Lower right stack guide of a pallet stacker, 697.5 high. It keeps pallets in line and carries a gate's hinge and locking switch.

Datum (mm): the corner where the guide's wall meets its flare; x outward, y rearward, z from its foot. The wall runs to y 658. The flare runs outward and forward, 40° from x; s is measured along it.

- Cabinet below and next guide above: M8 at (75,-23), (33,58), (33,335), (33,612), (90,634).
- Rear panel, at y 658: M8 at x 72, z 50/648.
- Hinge: M6 at s 39, z 91/121.
- Locking arm, 5 thick: crosses the flare at s 85–111, z 137–142.
- Switch behind it: M4 at s 94, z 158.5/198.5; up to 1.2 kN.
- Switch cable gland, 17 across: s 122, 15 behind the flare, at the foot.

Staff must see the stack's height from the side. 150 a year.

The wall, the flare and a return for the rear panel come from one 3 mm sheet, laser cut and bent. The gate's lock pulls on the flare with 1.2 kN, so I choose S355, in the cold-forming grade S355MC: the inside radii are only 3 mm.

Flanges 50 mm wide, and 40 mm on the return, turn outward at top and bottom. They seat the guide, take five M8 bolts each and keep bolt heads out of the pallets' way. The flare's flange stops at s 108, short of the cable gland. The flare is 141 mm long and ends in an 18 mm lip, which stiffens its free edge. The return is 110 mm wide, and takes the rear panel's two bolts.

The arm passes through a slot of 29 x 9 mm, which leaves 2 mm above and below it and over 1 mm at its ends. Eight slots of 4 x 58 mm near the rear show the stack's height.

The model, in build123d:

```python
"""Lock guide. The lower right guide, with the way for the locking arm (the quadrant) and the holes for the gate's switch.

The origin lies at the corner of wall and flare, but at mid-height: z = 0 is 348.75 above the foot.
"""

import math
from build123d import *

def sin(angle):
    return math.sin(math.radians(angle))


def cos(angle):
    return math.cos(math.radians(angle))


def tan(angle):
    return math.tan(math.radians(angle))


def turned(angle, x, y=0, about=(0, 0)):
    return about[0] + x * cos(angle) - y * sin(angle), about[1] + x * sin(angle) + y * cos(angle)


OVERALL_HEIGHT = 2350
CLEAR = {3: 3.4, 4: 4.5, 5: 5.5, 6: 6.6, 8: 9, 10: 11}  # clearance holes
LENGTH, HEIGHT = 760, 955
FLARE = 40  # the flare's angle from x
ENTRY_X = 162
GUIDE_X = 40
GUIDE_T, GUIDE_R = 3, 3
TIER = (OVERALL_HEIGHT - HEIGHT) / 2
GUIDE_Y = (ENTRY_X - GUIDE_X) * tan(FLARE)
GUIDE_L = LENGTH - GUIDE_Y
FLARE_L, FLARE_LIP, RETURN_W = 141, 18, 110
FLANGE, FLANGE_FROM, FLANGE_MITRE = 50, 5, 3
FLARE_TAB, RETURN_TAB, RETURN_TAB_W = 133, (56, 108), 40
LOCK_TAB = 108  # on the lower right guide the flare's flange ends short of the switch's cable
GUIDE_BOLTS = [turned(-FLARE, 72, 31), *[(33, 58 + k * 277) for k in range(3)], (90, GUIDE_L - 24)]
CORNER_BOLT_X, CORNER_BOLT_Z = 72, TIER / 2 - 50
SIGHT_SLOT, SIGHT_SLOTS, SIGHT_PITCH, SIGHT_FIRST, SIGHT_Y = (4, 58), 8, 76, 55, GUIDE_L - 50
HINGE_OFF = 7
HINGE_HOLES = (28, 30)
HINGE_AT = 11
HINGE_Z = (381, 1061, HEIGHT + 1.5 * TIER)
QUADRANT_T = 5
QUADRANT_Z = 1092
QUADRANT_R = 100
QUADRANT_BAND = 74
QUADRANT_PLAY = 2  # above and below it in the flare
LOCK_Z = QUADRANT_Z + QUADRANT_T + QUADRANT_PLAY + 0.5
LOCK_AT, LOCK_SCREW_Z = (83, HINGE_OFF + GUIDE_T + 16), (14, 54)  # the switch's bolt, from the hinge's pin: along the flare, and square to it
FRONT = Plane.XZ  # sketches in x and z
ENTRY_FACE = Plane((ENTRY_X, 0, 0), x_dir=(cos(FLARE), -sin(FLARE), 0), z_dir=(-sin(FLARE), -cos(FLARE), 0))
FLARE_FACE = Plane((0, 0, 0), x_dir=ENTRY_FACE.x_dir, z_dir=ENTRY_FACE.z_dir)


def folded(points, t, r):
    """Section of a sheet, t thick and bent with r inside, that lies to the right of the line through points."""
    line = [Vector(*p) for p in points]
    ways = [(b - a).normalized() for a, b in zip(line, line[1:])]
    right = [Vector(w.Y, -w.X) for w in ways]
    back = [p + (a + b) * (t / (1 + a.dot(b))) for p, a, b in zip(line, right[:1] + right, right + right[-1:])]
    with BuildSketch() as section:
        Polygon(*back, *line[::-1], align=None)
        for k in range(1, len(line) - 1):
            outer, inner = (line[k], back[k]) if ways[k - 1].cross(ways[k]).Z < 0 else (back[k], line[k])
            fillet(section.vertices().sort_by_distance(inner)[0], r)
            fillet(section.vertices().sort_by_distance(outer)[0], r + t)
    return section.sketch


def flange(start, out, length, width, t, r):
    """A flange that is folded toward out from the lower edge of an upright sheet."""
    plane = Plane(start, x_dir=(*out, 0), z_dir=(out[1], -out[0], 0))
    return Solid.extrude(plane * folded([(width, 0), (0, 0), (0, r + t + 1)], t, r).face(), plane.z_dir * length)


gate = True

foot, body = -TIER / 2, TIER / 2 - GUIDE_T - GUIDE_R
with BuildPart() as guide:
    plan = folded([turned(-FLARE, FLARE_L, FLARE_LIP), turned(-FLARE, FLARE_L), (0, 0), (0, GUIDE_L), (RETURN_W, GUIDE_L)], GUIDE_T, GUIDE_R)
    extrude(plan, amount=body, dir=(0, 0, -1))
    add(flange((0, GUIDE_L - 8, foot), (1, 0), GUIDE_L - 8 - FLANGE_FROM, FLANGE, GUIDE_T, GUIDE_R))
    add(flange((*turned(-FLARE, FLANGE_FROM), foot), turned(-FLARE, 0, 1), (LOCK_TAB if gate else FLARE_TAB) - FLANGE_FROM, FLANGE, GUIDE_T, GUIDE_R))
    with Locations(Pos(0, 0, foot) * Rot(0, 0, (90 - FLARE) / 2)):  # the two flanges meet in a mitre
        Box(2 * FLANGE, FLANGE_MITRE, GUIDE_T, align=(Align.MIN, Align.CENTER, Align.MIN), mode=Mode.SUBTRACT)
    add(flange((RETURN_TAB[1], GUIDE_L, foot), (0, -1), RETURN_TAB[1] - RETURN_TAB[0], RETURN_TAB_W, GUIDE_T, GUIDE_R))
    with Locations((0, 0, foot)), Locations(*GUIDE_BOLTS):
        Hole(CLEAR[8] / 2, GUIDE_T)
    with Locations(FRONT.offset(-GUIDE_L)), Locations((CORNER_BOLT_X, -CORNER_BOLT_Z)):
        Hole(CLEAR[8] / 2, GUIDE_T)
    mirror(about=Plane.XY)
    with BuildSketch(Plane.YZ):
        with Locations(*[(SIGHT_Y, foot + SIGHT_FIRST + k * SIGHT_PITCH) for k in range(SIGHT_SLOTS)]):
            SlotOverall(SIGHT_SLOT[1], SIGHT_SLOT[0], rotation=90)
    extrude(amount=GUIDE_T, mode=Mode.SUBTRACT)
    level = HEIGHT + TIER / 2
    with BuildSketch(FLARE_FACE):
        with Locations((HINGE_AT + HINGE_HOLES[0], HINGE_Z[1] - level if gate else 0)), GridLocations(0, HINGE_HOLES[1], 1, 2):
            Circle(CLEAR[6] / 2)
        if gate:
            with Locations((HINGE_AT + (QUADRANT_R + QUADRANT_BAND) / 2 - 0.3, QUADRANT_Z + QUADRANT_T / 2 - level)):
                RectangleRounded(QUADRANT_R - QUADRANT_BAND + 3, QUADRANT_T + 2 * QUADRANT_PLAY, 1)
            with Locations(*[(HINGE_AT + LOCK_AT[0], LOCK_Z + z - level) for z in LOCK_SCREW_Z]):
                Circle(CLEAR[4] / 2)
    extrude(amount=-GUIDE_T, mode=Mode.SUBTRACT)

result = guide.part
```
